- Shields a drone's power board from drips, tools and dropped screws. The copper carries up to 58.8 V and 690 A, so a short there means fire.
- Datum: the board's centre. The board is 104 x 72 mm with 3 mm corners, and is varnished after soldering.
- Six sockets must stay usable from above. Each is 24 mm along x, 12 mm along y and 18 mm high, with 3 mm cut off both corners at its -x end; they stand at x 0 and ±27, y ±24.
- Four spacers, 6 mm across and 3 mm high, stand on the board at x ±47, y ±31. M3 screws pass through them.
- A technician should see the board without taking anything off.
- Needed: 150 a year.

It must insulate, resist flame and be clear, which points to polycarbonate of grade V0. A flat piece routed from 1.5 mm sheet is enough, since the spacers already hold it 3 mm above the copper.

The cover is 110 x 78 mm and laps the board by 3 mm all round, so drips that run off it fall past the edge. Those that run to a socket can seep through its opening, and there only the board's varnish keeps them off the copper. As drawn, the cover thus fails to shield the board from drips: once it is screwed down, the gap round each socket must be sealed with a bead of neutral-cure silicone. Its corners have 6 mm radii, concentric with the board's.

Each socket stands through its own opening of 24.8 x 12.8 mm, with 0.4 mm of play on every side and 2 mm at the cut corners, too little for an M3 screw to fall through. This leaves bars of 2.2 mm between neighbouring openings. They are slim, but carry nothing. The sockets rise 13.5 mm above the cover, so plugs can be gripped. Four 3.2 mm holes take the screws that already hold the board.

The part in build123d (millimetres):

```python
"""Board cover. It keeps tools and dropped screws off the board, and drips once the gaps round the sockets are sealed; only the sockets stand through it. z = 0 is its underside, 3 mm above the board."""

from build123d import *

TAB_ROOT = 1.6
M3_CLEAR = 3.2
BOARD_L = 104
BOARD_W = 72
BOARD_CORNER = 3
BOARD_HOLE_X = 47
BOARD_HOLE_Y = 31
OUTLET_PITCH = 27
OUTLET_Y = 24
COVER_T = 1.5
COVER_LAP = 3
COVER_PLAY = 0.4
OUTLET_L = 24
OUTLET_W = 12
SIDES = (1, -1)
BOARD_HOLES = [(s * BOARD_HOLE_X, t * BOARD_HOLE_Y) for s in SIDES for t in SIDES]
OUTLETS = [(k * OUTLET_PITCH, s * OUTLET_Y) for s in SIDES for k in (-1, 0, 1)]

with BuildPart() as cover:
    with BuildSketch():
        RectangleRounded(BOARD_L + 2 * COVER_LAP, BOARD_W + 2 * COVER_LAP, BOARD_CORNER + COVER_LAP)
        with Locations(*BOARD_HOLES):
            Circle(M3_CLEAR / 2, mode=Mode.SUBTRACT)
        with Locations(*OUTLETS):
            RectangleRounded(OUTLET_L + 2 * COVER_PLAY, OUTLET_W + 2 * COVER_PLAY, TAB_ROOT, mode=Mode.SUBTRACT)
    extrude(amount=COVER_T)

result = cover.part
```
